- Closes the shaft end of a 0.75 kW servo motor, carries its front bearing and bolts it to the machine. Datum: shaft axis and mounting face, z rearward, mm.
- Machine: 130 square flange; 110 h7 spigot, 5.7 to 6 high; four M8 on a 145 circle at 45°.
- Bearing 52 × 15, front at z = 2.5; 930 N across; along the axis up to 330 N forward (preload included) and 200 N rearward.
- Shaft seal 40 × 7, front at z = -5.6.
- Housing: joint at z = 16, bore 124 H7, 1.5 cord O-ring; 4 mm pin at radius 66, 244.5°, standing out 6.
- Four M5 cap screws on a 136 circle, 12° past the M8 holes; heads behind z = 0.
- Live coil ends: radius 38 to 56, from z = 14.5; stay 3 away. Rotor disc, radius 34, from z = 23.
- IP65.
- 20,000 a year.

The shield has to centre the machine, the bearing and the housing on one axis, with deep room for the coil ends between them. At 20,000 a year that is a die casting in A380, turned where it fits.

- The bearing hub stands inside the ring of coils and ends at z = 22, 1 mm short of the rotor disc.
- The bearing seat is bored to 52.02 for retaining compound. A shoulder in front takes the 330 N forward, and a circlip groove behind takes the 200 N rearward.
- The spigot's floor is 3.5 mm thick. Six ribs, about 3 mm thick, join hub and rim and stop at z = 11.5, 3 mm short of the coil ends.
- The 124 register carries a 1.15 deep O-ring groove, which squeezes the cord by nearly a quarter.
- Notches in the flange sink the M5 heads: their seats lie at z = 6.5, so a 5 mm head ends 1.5 behind the face.
- The pin's hole is 4.1, because the register centres and the pin only clocks.

The model, in CadQuery:

```python
"""Front shield."""

import math
import cadquery as cq

H7_UNDER = 0.02
FRAME, FLANGE_T, FLANGE_CORNER = 130, 12, 11
SPIGOT_D, SPIGOT_H, SPIGOT_CHAMFER = 110 - H7_UNDER, 5.9, 0.7
BOLT_CIRCLE, BOLT_HOLE, BOLT_ANGLE = 145, 9, 45
HALF = FRAME / 2
CROWN_FLAT, CROWN_SLOPE, CROWN_BLEND = 22, 5, 60
LOBE, LOBE_EDGE, HOLLOW_R = 43, 1.5, 8
HOUSING_Z = 16
STOCK, DRAFT, ROOM_DRAFT, CORE_DRAFT, PIN_DRAFT, LEAD = 0.5, 1.5, 2, 2.5, 3, 0.5
WALL = 3.5
CAST_R = 1.5
ROOT_R = 0.8
GLUE_GAP = 0.02
CLEAR = {2: 2.4, 2.5: 2.9, 3: 3.4, 4: 4.5, 5: 5.5}
DRILL_POINT = 140
REGISTER_L = 5.5
GLAND_AT = 1.6
GLAND_W = 2.1
GLAND_DEPTH = 1.15
REGISTER_D = 124
REGISTER_PLAY = 0.02
ROOM_R = 59.6
DOWEL = 4
DOWEL_R = 66
DOWEL_ANGLE = 244.5
DOWEL_HOLE = 4.1
DOWEL_HOLE_L = 7
DOWEL_CORE = (3.7, 11)
TIE = 5
TIE_CIRCLE = 136
TIE_ANGLE = BOLT_ANGLE + 12
NOTCH_W, NOTCH_DEPTH, TIE_SEAT_D, TIE_SEAT_Z = 10.6, 6, 9.5, 6.5
LOBE_WALL = 2.3
FRONT_CORED = 13.5
RIM_CORES = ((4.6, 131, 64.5, 11.5), (3.4, 129.2, 70.5, 10), (3.4, 129.2, 19.5, 10), (3.3, 129, 52.2, 9.8))  # core pins beside the cored lobes: diameter, circle, angle, depth
POCKET_W, POCKET_IN, POCKET_OUT, POCKET_DEPTH, POCKET_ANGLES = 20, 29.5, 47.5, 12, (30, 150, 270)
POCKET_CORNER, POCKET_BLEND = 0.8, 1.5
SEAL_D = 40
SEAL_W = 7
SEAL_SUNK = 0.3
SEAL_Z = SEAL_SUNK - SPIGOT_H
SEAL_BACK_D = 37
FRONT_DRAFT, FRONT_HUB_R, FRONT_HUB_Z = 1.2, 29.5, 22
RIB_T, FRONT_RIB_Z, FRONT_RIBS = 3, 11.5, 6  # the ribs stop 3 short of the coil ends
FRONT_BEARING, FRONT_BEARING_Z = (25, 52, 15, 33.6), 2.5
BORE_RING_D = 55
BORE_GROOVE_W = 2.15
FRONT_SHOULDER_Z = FRONT_BEARING_Z + FRONT_BEARING[2]
QUARTERS = (0, 90, 180, 270)


def tan(degrees):
    return math.tan(math.radians(degrees))


def polar(r, degrees):
    return r * math.cos(math.radians(degrees)), r * math.sin(math.radians(degrees))


def on_circle(diameter, first, count=4):
    return [polar(diameter / 2, first + k * 360 / count) for k in range(count)]


def turned(corners, degrees):
    c, s = polar(1, degrees)
    return [(x * c - y * s, x * s + y * c, *rest) for x, y, *rest in corners]


def four_times(quarter):
    """The corners (x, y, radius) of one quarter, repeated round the axis."""
    return [corner for k in range(4) for corner in turned(quarter, 90 * k)]


def neighbours(corners):
    """Each corner with the one before it and the one after it."""
    return zip(corners[-1:] + corners, corners, corners[1:] + corners[:1])


def directions(before, corner, after):
    """The corner's point and the directions into it and out of it."""
    p = cq.Vector(*corner[:2])
    return p, (p - cq.Vector(*before[:2])).normalized(), (cq.Vector(*after[:2]) - p).normalized()


def outline(plane, corners):
    """A closed wire on a workplane through corners (x, y) or (x, y, radius)."""
    path = []
    for before, corner, after in neighbours(corners):
        p, a, b = directions(before, corner, after)
        r = corner[2] if len(corner) > 2 else 0
        if r:
            half = a.getAngle(b) / 2
            middle = p + (b - a).normalized() * (r / math.cos(half) - r)
            length = r * math.tan(half)
            path.append((p - a * length, middle, p + b * length))
        else:
            path.append((p, None, p))
    wire = plane.moveTo(path[-1][2].x, path[-1][2].y)
    for start, middle, end in path:
        wire = wire.lineTo(start.x, start.y)
        if middle is not None:
            wire = wire.threePointArc((middle.x, middle.y), (end.x, end.y))
    return wire.close()


def oblong(x0, x1, y0, y1, r=0.0):
    return [(x0, y0, r), (x1, y0, r), (x1, y1, r), (x0, y1, r)]


def inset(corners, by):
    """The same outline, which runs anticlockwise, drawn in all round."""
    drawn = []
    for before, corner, after in neighbours(corners):
        p, a, b = directions(before, corner, after)
        r = corner[2]
        q = p + cq.Vector(0, 0, 1).cross(a + b) * (by / (1 + a.dot(b)))
        drawn.append((q.x, q.y, r and r - math.copysign(1, a.cross(b).z) * by))
    return drawn


def drafted(corners, z0, z1, draft):
    """A prism from z0 that narrows toward z1."""
    ends = (z0, corners), (z1, inset(corners, abs(z1 - z0) * tan(draft)))
    wires = [outline(cq.Workplane("XY", origin=(0, 0, z)), c).val() for z, c in ends]
    return cq.Workplane(obj=cq.Solid.makeLoft(wires, True))


def revolved(corners):
    """A half section (radius, z), revolved about Z."""
    return outline(cq.Workplane("XZ"), corners).revolve(360, (0, 0, 0), (0, 1, 0))


def around(tool, angles):
    """Copies of a tool, turned about Z."""
    return tool.newObject([tool.val().moved(cq.Location((0, 0, 0), (0, 0, 1), a)) for a in angles])


def hole(d, depth, lead):
    """A drilled hole from z = 0 along +Z."""
    return revolved([(0, 0), (d / 2 + lead, 0), (d / 2, lead), (d / 2, depth), (0, depth + d / 2 / tan(DRILL_POINT / 2))])


def register():
    """Half section of the register with its O-ring gland, from the joint face to its end."""
    r, root = (REGISTER_D - REGISTER_PLAY) / 2, REGISTER_D / 2 - GLAND_DEPTH
    steps = [(r, 0), (r, GLAND_AT), (root, GLAND_AT), (root, GLAND_AT + GLAND_W), (r, GLAND_AT + GLAND_W), (r, REGISTER_L - LEAD), (r - LEAD, REGISTER_L)]
    return [(x, HOUSING_Z + z) for x, z in steps]


def crown(x):
    return HALF - (x - CROWN_FLAT) * tan(CROWN_SLOPE)


CORNER = crown(0) / (1 + tan(CROWN_SLOPE))
FLANGE = four_times([(HALF, CROWN_FLAT, CROWN_BLEND), (CORNER, CORNER, FLANGE_CORNER), (CROWN_FLAT, HALF, CROWN_BLEND)])
BODY = four_times([(HALF, CROWN_FLAT, CROWN_BLEND), (crown(LOBE), LOBE, LOBE_EDGE), (LOBE, LOBE, HOLLOW_R), (LOBE, crown(LOBE), LOBE_EDGE), (CROWN_FLAT, HALF, CROWN_BLEND)])
BOLTS = on_circle(BOLT_CIRCLE, BOLT_ANGLE)
TIES = on_circle(TIE_CIRCLE, TIE_ANGLE)
DOWEL_AT = polar(DOWEL_R, DOWEL_ANGLE)


def pocket_outline(z, longer=0.0, wider=0.0, corner=POCKET_CORNER):
    """One pocket of the spigot face, lying along +X."""
    sketch = (
        cq.Sketch()
        .circle(POCKET_OUT + longer)
        .circle(POCKET_IN - longer, mode="s")
        .push([(FRAME / 2, 0)])
        .rect(FRAME, POCKET_W + 2 * wider, mode="i")
        .reset()
        .clean()
        .vertices()
        .fillet(max(wider, 0) + corner)
        .reset()
    )
    return sketch.faces().val().moved(cq.Location((0, 0, z))).outerWire()


def pin(d, depth):
    """The room that a drafted core pin leaves, from the top of the cast flange down."""
    top = HOUSING_Z + STOCK
    return revolved([(0, top), (d / 2, top), (d / 2 - depth * tan(PIN_DRAFT), top - depth, 1), (0, top - depth)])


def blunted(core, mouth):
    """A die's core with its outside edges rounded, but for those at its mouth: it leaves a fillet at the root of each rib and boss."""
    core = core.solids()
    solid, sharp = core.val(), []
    for edge in solid.Edges():
        faces = edge.ancestors(solid, "Face").Faces()
        middle = edge.positionAt(0.5)
        a, b = faces[0].normalAt(middle), faces[-1].normalAt(middle)
        if abs(middle.z - mouth) > 0.1 and a.getAngle(b) > math.radians(25) and not solid.isInside(middle + (a - b) * 0.05):
            sharp.append(edge)
    return core.newObject(sharp).fillet(ROOT_R)


def lobe_core(inner, start, depth, reach=LOBE - LOBE_WALL):
    """The wedge that is cored out of the lobe beside +X, outside the radius inner, from the top of the cast flange down."""
    def side(y):
        return crown(y) - LOBE_WALL, y

    def foot(y):
        return math.sqrt(inner ** 2 - y ** 2) + 0.5, y

    top = HOUSING_Z + STOCK
    return drafted([(*side(start), 1.4), (*side(reach), 1.6), (*foot(reach), 1.4), (*foot(start), 1.4)], top, top - depth, ROOM_DRAFT)


def rim_cores():
    """The room of the pins that core the rim; one of them leads the dowel's hole."""
    pins = [pin(d, depth).translate((x, y, 0)).val() for d, circle, angle, depth in RIM_CORES for x, y in on_circle(circle, angle) if math.dist((x, y), DOWEL_AT) > DOWEL]
    return cq.Workplane().newObject([*pins, pin(*DOWEL_CORE).translate((*DOWEL_AT, 0)).val()])


FRONT_FACE = [(SPIGOT_D / 2 - SPIGOT_CHAMFER, -SPIGOT_H), (SPIGOT_D / 2, SPIGOT_CHAMFER - SPIGOT_H), (SPIGOT_D / 2, 0)]
FRONT_SEAT = (FRONT_BEARING[1] + GLUE_GAP) / 2
FRONT_BORE = [(FRONT_SEAT + LEAD, FRONT_HUB_Z), (FRONT_SEAT, FRONT_HUB_Z - LEAD), (FRONT_SEAT, FRONT_BEARING_Z),
              (SEAL_BACK_D / 2, FRONT_BEARING_Z), (SEAL_BACK_D / 2, SEAL_Z + SEAL_W)]
SEAL_BORE = [(SEAL_D / 2 + LEAD, -SPIGOT_H), (SEAL_D / 2, LEAD - SPIGOT_H), (SEAL_D / 2, SEAL_Z + SEAL_W)]


def notches():
    (x, y), r = TIES[0], NOTCH_W / 2
    notch = drafted(oblong(x - r, x + r, y - r, y + 4 * r, r - 0.3), -STOCK, NOTCH_DEPTH, PIN_DRAFT)
    return around(notch, QUARTERS)


def front_casting():
    """Parted at the mounting face."""
    floor, spigot, ring, end = WALL - SPIGOT_H, SPIGOT_D / 2 + STOCK, REGISTER_D / 2 + STOCK, HOUSING_Z + REGISTER_L + STOCK
    hub_end = FRONT_HUB_Z + STOCK
    lean = tan(ROOM_DRAFT)
    blank = (
        drafted(FLANGE, -STOCK, FLANGE_T, FRONT_DRAFT)
        .union(drafted(inset(BODY, (FLANGE_T + STOCK) * tan(FRONT_DRAFT) + 0.03), FLANGE_T, HOUSING_Z + STOCK, FRONT_DRAFT))
        .union(revolved([(0, -SPIGOT_H), (spigot - 0.15, -SPIGOT_H), (spigot + 0.15, 0), (0, 0)]))
        .union(revolved([(0, HOUSING_Z), (ring + 0.15, HOUSING_Z), (ring - 0.15, end), (ROOM_R - 5, end), (ROOM_R - 5, hub_end), (0, hub_end)]))
    )
    # Room for the coil ends: between hub and rim, less the ribs and the backs of the pockets
    room = revolved([(FRONT_HUB_R, hub_end), (FRONT_HUB_R + (hub_end - floor) * lean, floor, CAST_R), (POCKET_OUT + WALL + 0.5, floor, CAST_R),
                     (POCKET_OUT + WALL + 0.8, WALL - STOCK, CAST_R), (ROOM_R - (hub_end - WALL) * tan(DRAFT), WALL - STOCK, CAST_R), (ROOM_R, hub_end)])
    rib = drafted(oblong(FRONT_HUB_R - 1, ROOM_R + 1, -RIB_T / 2 - 0.5, RIB_T / 2 + 0.5), floor - 1, FRONT_RIB_Z, CORE_DRAFT)
    slope = POCKET_DEPTH * tan(PIN_DRAFT)
    back = cq.Workplane(obj=cq.Solid.makeLoft(
        [pocket_outline(floor - 1, WALL + 1.5, WALL), pocket_outline(floor + POCKET_DEPTH, WALL + 1.5 - slope, WALL - slope)], True))
    pocket = cq.Workplane(obj=cq.Solid.makeLoft(
        [pocket_outline(-SPIGOT_H), pocket_outline(POCKET_DEPTH - SPIGOT_H, -slope, -slope, POCKET_BLEND + 0.3)], True))
    pocket = pocket.faces(">Z").edges().fillet(POCKET_BLEND)
    ribs = around(rib, [POCKET_ANGLES[0] + k * 360 / FRONT_RIBS for k in range(FRONT_RIBS)])
    return (
        blank
        .cut(blunted(room.cut(around(back, POCKET_ANGLES)).cut(ribs), hub_end))
        .cut(around(pocket, POCKET_ANGLES))
        .cut(notches())
        .cut(around(lobe_core(ring + 0.3, CROWN_FLAT + 3.5, FRONT_CORED), QUARTERS))
        .cut(rim_cores())
    )


far = FRAME
bolt_hole = hole(BOLT_HOLE, FLANGE_T, LEAD)
dowel_hole = hole(DOWEL_HOLE, DOWEL_HOLE_L, LEAD).rotate((0, 0, 0), (1, 0, 0), 180).translate((*DOWEL_AT, HOUSING_Z))

result = (
    front_casting()
    .cut(revolved([(SPIGOT_D / 2 - SPIGOT_CHAMFER - 1, -SPIGOT_H - 1), *FRONT_FACE, (far, 0), (far, -SPIGOT_H - 1)]))
    .cut(revolved([(far, HOUSING_Z), *register(), (ROOM_R - 2, HOUSING_Z + REGISTER_L), (ROOM_R - 2, FRONT_HUB_Z),
                   *FRONT_BORE, *SEAL_BORE[::-1], (0, -SPIGOT_H), (0, far), (far, far)]))
    .cut(cq.Workplane("XY", origin=(0, 0, FRONT_SHOULDER_Z)).circle(BORE_RING_D / 2).extrude(BORE_GROOVE_W))
    .cut(cq.Workplane().newObject([bolt_hole.translate((x, y, 0)).val() for x, y in BOLTS]))
    .cut(cq.Workplane("XY").pushPoints(TIES).circle(TIE_SEAT_D / 2).extrude(TIE_SEAT_Z))
    .cut(cq.Workplane("XY").pushPoints(TIES).circle(CLEAR[TIE] / 2).extrude(HOUSING_Z))
    .cut(dowel_hole)
)
```
